Two of these stiffen each front fender of a field robot from beneath and tie it to the frame. 40 a year.

All places are from the centre of the fender's curve, seen from the side:
- The fender's underside has a radius of 220, from straight ahead to the top, then runs level 20 to the rear.
- There it meets a frame tube 30 wide, whose front face is at 20 and whose underside is 205 up.
- The tyre, 380 in diameter, turns about a point 3 to the rear and 29 down. Leave it 10.
- Someone leans on the crown with 200 N, halfway down the curve; two ribs share it.
- Mud and wet grass collect there.

The rib is a bracket in the plane of the load, so flat plate on edge is enough: 2 mm S235, laser cut, tumbled and coated after welding.

Its upper edge follows the 220 mm radius from the top down to 45 degrees, where the leaning hand is. At the frame tube it is 40 mm deep. There 100 N on a lever of 176 mm gives 17.6 N·m, and a section of 2 × 40 carries that at 33 MPa.

From that depth the lower edge runs straight to a 45 degree nose. Its closest point is 203 mm from the wheel's centre, so the tyre has nearly 13 mm.

A butt weld on the tube's front face would be only 15 mm tall. So a tail reaches back under the tube for its full 30 mm, tapering from 25 to 15 mm deep, and gives the weld a long seat. The tail's root is the weakest section: if it takes the whole 17.6 N·m alone, 2 × 25 carries that at 84 MPa, well below the 235 MPa at which S235 yields.

The part in FreeCAD (millimetres):

```python
"""Fender rib. Runs under the crown, and its tail is welded under the end tube."""

import math
import FreeCAD as App
import Part
from FreeCAD import Vector

RAIL = (40, 40, 1.5)
BRACE = (30, 30, 2)
END_TUBE = (BRACE[0], RAIL[1], BRACE[2])  # the frame tube: width, height, wall
BAY_FRONT = -425
RIM_Z = 464
SHEET = 2
FENDER_R = 220
FENDER_Y = -445
FENDER_Z = 219
FENDER_RIB_DEPTH = 40


def sin(a):
    return math.sin(math.radians(a))


def cos(a):
    return math.cos(math.radians(a))


face, under = BAY_FRONT - FENDER_Y, RIM_Z - END_TUBE[1] - FENDER_Z
top = Vector(0, FENDER_R, 0)
middle = Vector(-FENDER_R * sin(22.5), FENDER_R * cos(22.5), 0)
nose = Vector(-FENDER_R * sin(45), FENDER_R * cos(45), 0)

crown = Part.Arc(top, middle, nose).toShape()
outline = Part.makePolygon([
    nose,
    nose + Vector(6, -6, 0),
    Vector(face, FENDER_R - FENDER_RIB_DEPTH, 0),
    Vector(face + END_TUBE[0], under - 15, 0),
    Vector(face + END_TUBE[0], under, 0),
    Vector(face, under, 0),
    Vector(face, FENDER_R, 0),
    top,
])
rib = Part.Face(Part.Wire([crown] + outline.Edges)).extrude(Vector(0, 0, SHEET))

result = rib
Part.show(result)
```
